This piece carries the left track's wheels, the left brush bearing and the drive pinion's bearing of a pool robot, 60,000 a year, in chlorinated water. Measured in mm from the mid-plane (x), rearward from the front axle (y) and up from the pool floor (z), the tub's wall stands at x 132.5 at z 14, leans out 1 degree, and has a 7.2 hole at y 150, z 40, a like slot at 244/52, downward screw blocks at x 139.5, z 21.5, y 126 and 256, and 14.8 holes at 46.4/44.1 and 79/49.9 to the motor box's bosses at x 121. Wheel bushings of 20.3 bore turn at 0/68.5 and 330.3/41.4 between x 155 and 184.6, keyed retaining discs sit at x 185, and 18 mm pinion bushes seat at x 154.7 on 40.5/68.5 and −26.7/38; the track spans x 156.5 to 194.5, its lower lugs reach z 9.8 and must not lift, the brush ends at x 121, and one wheel may take 75 N.

Two axles, two bearings and six fixing points have to keep their places, so one moulding holds them all. I use glass-filled PP for stiffness in water and draw it along the axles; a slide forms the holes in the lower rim.

A 3 mm plate at x 146 has a rim that reaches in to the tub. The wheels turn on 20 mm stubs, cored out against sinks. At the shoulder, 75 N x 20.7 mm over 556 mm³ gives 2.8 MPa; the track's pull adds to that.

Round rims stop 0.7 mm short of the track and guide its lugs. A sloping skid ends 0.7 mm above the lower lugs and holds them down. A hollow arm reaches in to x 124, 3 mm from the brush, to carry its bush.

One 7 mm dowel locates in the round hole and the other in the slot, so moulding scatter does not bind them. Hollow posts pass the tub's wall and screw to the motor box.

CAD program (CadQuery, mm):

```python
"""Left frame."""

import math
import cadquery as cq

WALL = 2.5
DRAFT = 1.0
BIG = (4.2, 3.3, 4.5, 8.6)
TRACK_PITCH = 10
FRONT_TEETH = 40
REAR_TEETH = 23
TRACK_X = 156.5
BAND = 3
RIB_HEIGHT = 3.3
FRONT_R, REAR_R = (n * TRACK_PITCH / math.tau for n in (FRONT_TEETH, REAR_TEETH))  # to the middle of the band
WHEELBASE = 330.3
FRONT_AXLE = (0, FRONT_R + BAND / 2 + RIB_HEIGHT)
REAR_AXLE = (WHEELBASE, REAR_R + BAND / 2 + RIB_HEIGHT)
WHEEL_X = 157
STUB_D = 20
STUB_END = 185
THRUST = 2
MODULE = 1.5
RING_TEETH = 72
PINION_TEETH = 18
GEAR_CENTRES = MODULE * (RING_TEETH - PINION_TEETH) / 2
JOURNAL_D = 14
BUSH_D = 18
BUSH_X = 154.7
BUSH_KEY = (3, 2.6)  # width and length of the key on a bush
DRIVE_AXIS = (GEAR_CENTRES, FRONT_AXLE[1])
BRUSH_R = 38
BRUSH_ANGLE = -90 - math.degrees(math.acos((FRONT_AXLE[1] - BRUSH_R) / GEAR_CENTRES))  # the tips sweep the floor, and the tracks carry the robot
BRUSH_AXIS = (GEAR_CENTRES * math.cos(math.radians(BRUSH_ANGLE)), BRUSH_R)
TUB_FLOOR = 14
TUB_HALF = 132.5
TUB_REAR = 286
FRAME_X, FRAME_WALL, DISC_R, REAR_DISC_R = 146, 3, 61.5, 34.5
DOWEL_D = 7
DOWEL_LENGTH = 3
FRAME_DOWELS = ((150, 40), (244, 52))
FRAME_SCREWS, FRAME_FOOT = ((139.5, 126), (139.5, 256)), 19  # x, y: from below, through the frame's lower rim
LEAN = 15
BOX_MOUNTS, MOUNT_X = ((12, -22), (42, -8)), 121
UNIT = cq.Location((0, *DRIVE_AXIS), (1, 0, 0), -LEAN)


def tan(degrees):
    return math.tan(math.radians(degrees))


def outline(points, grow=0):
    """The corners of a convex outline (u, v) or (u, v, radius), listed anticlockwise and moved outward.

    Each corner is one point or the three points of an arc.
    """
    ring, corners = [cq.Vector(p[0], p[1]) for p in points], []
    for k, point in enumerate(points):
        a = (ring[k] - ring[k - 1]).normalized()
        b = (ring[(k + 1) % len(ring)] - ring[k]).normalized()
        p = ring[k] + cq.Vector(a.y + b.y, -a.x - b.x) * (grow / (1 + a.dot(b)))
        if len(point) == 2:
            corners.append((p,))
            continue
        r, half = point[2] + grow, math.acos(a.dot(b)) / 2
        reach = r * math.tan(half)
        corners.append((p - a * reach, p + (b - a).normalized() * (r / math.cos(half) - r), p + b * reach))
    return corners


def around(circles, grow=0):
    """The corners of a band drawn taut round circles (u, v, radius), listed anticlockwise."""
    leaves = [
        math.atan2(b[1] - a[1], b[0] - a[0]) - math.acos((a[2] - b[2]) / math.dist(a[:2], b[:2]))
        for a, b in zip(circles, circles[1:] + circles[:1])
    ]
    corners = []
    for k, (u, v, r) in enumerate(circles):
        arc = (leaves[k] - leaves[k - 1]) % math.tau
        angles = [leaves[k - 1] + arc * f for f in (0, 0.5, 1)]
        corners.append([cq.Vector(u + (r + grow) * math.cos(t), v + (r + grow) * math.sin(t)) for t in angles])
    return corners


def closed(plane, corners, w):
    """A wire through corners, at the height w over a plane."""
    last = corners[-1][-1]
    wire = cq.Workplane(plane).workplane(offset=w).moveTo(last.x, last.y)
    for first, *arc in corners:
        wire = wire.lineTo(first.x, first.y)
        if arc:
            wire = wire.threePointArc(*arc)
    return wire.close()


def prism(plane, points, start, end, draft=0, grow=0, sketch=outline):
    """An outline extruded from start to end; it has its size at start and narrows by the draft."""
    first = closed(plane, sketch(points, grow), start)
    if not draft:
        return first.extrude(end - start)
    last = closed(plane, sketch(points, grow - abs(end - start) * tan(draft)), end)
    return cq.Workplane(obj=cq.Solid.makeLoft([first.val(), last.val()], True))


def turned(profile, at):
    """A profile of (radius, x) revolved about an axis along x through at."""
    return (
        cq.Workplane("XY", origin=(0, *at))
        .polyline([(x, r) for r, x in profile])
        .close()
        .revolve(360, (0, 0, 0), (1, 0, 0))
    )


def peg(at, d, start, end, draft=0):
    """A round post or hole, d across at start."""
    return turned([(0, start), (d / 2, start), (d / 2 - abs(end - start) * tan(draft), end), (0, end)], at)


def pilot(at, screw, mouth, floor):
    """The blind hole of a thread-forming screw, with a lead-in."""
    way, hole, lean = math.copysign(1, floor - mouth), screw[1] / 2 + 0.05, abs(floor - mouth) * tan(0.6)
    return turned([(0, mouth), (hole + 0.4, mouth), (hole, mouth + 0.6 * way), (hole - lean, floor), (0, floor)], at)


def dowel(at, shoulder, root):
    """A drafted, cored post whose spigot stands in a hole of the tub."""
    r, bore, lean = DOWEL_D / 2, 2.15, (root - shoulder) * tan(0.6)
    tip, post = shoulder - DOWEL_LENGTH, BIG[3] / 2
    return turned([(bore + 0.05, tip), (r - 0.6, tip), (r - 0.03, tip + 0.6), (r, shoulder), (post, shoulder), (post + lean, root), (bore - lean, root)], at)


def in_robot(y, z):
    """y and z in the robot of a point of the motor unit."""
    return (UNIT * cq.Location((0, y, z))).toTuple()[0][1:]


def tub_half(z):
    return TUB_HALF + (z - TUB_FLOOR) * tan(DRAFT)


def tub_body(grow=0, top=200):
    """The drafted walls of the tub as a solid."""
    plan = [(-TUB_HALF, 0), (TUB_HALF, 0), (TUB_HALF, TUB_REAR, 22), (-TUB_HALF, TUB_REAR, 22)]
    return prism("XY", plan, TUB_FLOOR - 10, top, -DRAFT, grow - 10 * tan(DRAFT))


MOUNT_POST_D = 13.4
BEAM = ((35, FRAME_FOOT), (REAR_AXLE[0] + 19, FRAME_FOOT, 22), (REAR_AXLE[0] + 19, 66, 22), (35, 76))
ARM = ((*BRUSH_AXIS, 18.5), (-20, 72, 8))
ARM_X = 124
SKID_PLAN = ((140, 48), (180, 58), (180, 288), (140, 302))


def bush_seat(at, floor):
    """With a notch for the bush's key."""
    width, length = BUSH_KEY
    bore = turned([(0, floor), (BUSH_D / 2 - (BUSH_X - floor) * tan(0.56), floor), (BUSH_D / 2, BUSH_X - 0.5), (BUSH_D / 2 + 0.5, BUSH_X), (0, BUSH_X)], at)
    notch = cq.Workplane("XY", origin=(BUSH_X - length - 0.2, *at)).box(length + 0.2, 12.5, width + 0.3, centered=(False, False, True))
    return bore.union(notch)


def make_left_frame():
    outer = FRAME_X + FRAME_WALL
    frame = prism("YZ", BEAM, FRAME_X, outer)
    for axle, r in ((FRONT_AXLE, DISC_R), (REAR_AXLE, REAR_DISC_R)):  # the rims guide the track's lugs from inboard; the front one guards the gears
        frame = frame.union(peg(axle, 2 * r, FRAME_X, outer))
        frame = frame.union(turned([(r - 2.5, outer), (r, outer), (r - 0.1, TRACK_X - 0.7), (r - 2.4, TRACK_X - 0.7)], axle))

    rim = (
        prism("YZ", BEAM, FRAME_X, TUB_HALF, DRAFT)
        .cut(prism("YZ", BEAM, FRAME_X, TUB_HALF - 1, -DRAFT, -WALL))
        .cut(tub_body(0.3))
        .cut(cq.Workplane("XY", origin=(120, 20, 0)).box(30, 75, 90, centered=False))
    )
    frame = frame.union(rim)

    bead = prism("YZ", [(100, 66), (288, 33.5), (288, 35.5), (100, 68)], outer, outer + 2)  # stiffening bead
    frame = frame.union(bead)

    skid = (  # holds down the track's lower run
        cq.Workplane("XZ", origin=(0, 40, 0))
        .polyline([(outer - 1, FRAME_FOOT), (176, 10.5), (176, 13), (outer - 1, FRAME_FOOT + 3)])
        .close()
        .extrude(-270)
        .intersect(prism("XY", SKID_PLAN, 5, 30))
    )
    frame = frame.union(skid)

    # the brush's arm
    frame = (
        frame.union(prism("YZ", ARM, FRAME_X, ARM_X, DRAFT, sketch=around))
        .cut(prism("YZ", ARM, outer, ARM_X + WALL, DRAFT, -WALL, around))
        .union(peg(BRUSH_AXIS, BUSH_D + 4.6, BUSH_X, ARM_X + 1, -0.6))
        .cut(bush_seat(BRUSH_AXIS, ARM_X + WALL))
        .cut(peg(BRUSH_AXIS, JOURNAL_D + 1, ARM_X - 1, outer))
    )

    frame = (
        frame.union(peg(DRIVE_AXIS, BUSH_D + 5, FRAME_X, BUSH_X, 0.6))
        .union(peg(DRIVE_AXIS, BUSH_D + 5, FRAME_X, tub_half(80) + 0.3, 0.6))
        .cut(bush_seat(DRIVE_AXIS, TUB_HALF))
    )

    for axle in (FRONT_AXLE, REAR_AXLE):
        r, shoulder = STUB_D / 2, WHEEL_X - THRUST - 0.15
        stub = [(0, outer), (13, outer), (12.9, shoulder), (r, shoulder), (r - 0.3, STUB_END - 0.8), (r - 1, STUB_END), (7.4, STUB_END), (7.2, 172), (4.5, 172), (4.3, STUB_END), (0, STUB_END)]
        core = [(0, FRAME_X), (10.2, FRAME_X), (10, shoulder - 2.5), (7.4, shoulder - 2.5), (7.1, 169.5), (0, 169.5)]
        tip = STUB_END - 0.2
        thin = 0.9 - (tip - 171) * tan(0.6)
        key = (  # keys the retaining disc
            cq.Workplane("XZ", origin=(0, axle[0] + 4, axle[1]))
            .polyline([(171, -0.9), (tip, -thin), (tip, thin), (171, 0.9)])
            .close()
            .extrude(-4)
        )
        frame = (
            frame.union(turned(stub, axle))
            .cut(turned(core, axle))
            .cut(pilot(axle, BIG, STUB_END, 172))
            .union(key)
        )

    for y, z in FRAME_DOWELS:
        frame = frame.union(dowel((y, z), tub_half(z + BIG[3] / 2), FRAME_X))

    screws = (
        cq.Workplane("XY", origin=(0, 0, FRAME_FOOT - 1))
        .pushPoints(FRAME_SCREWS)
        .circle(BIG[2] / 2)
        .extrude(WALL + 2)
    )
    frame = frame.cut(screws)

    for mount in BOX_MOUNTS:  # hollow posts that reach through the tub to the motor box
        at = in_robot(*mount)
        frame = (
            frame.union(peg(at, MOUNT_POST_D + 0.1, FRAME_X, MOUNT_X, 0.6))
            .cut(peg(at, 9.2, outer + 8, MOUNT_X + WALL, 0.6))
            .cut(peg(at, BIG[2], MOUNT_X - 1, MOUNT_X + 4))
        )
    return frame


result = make_left_frame()
```
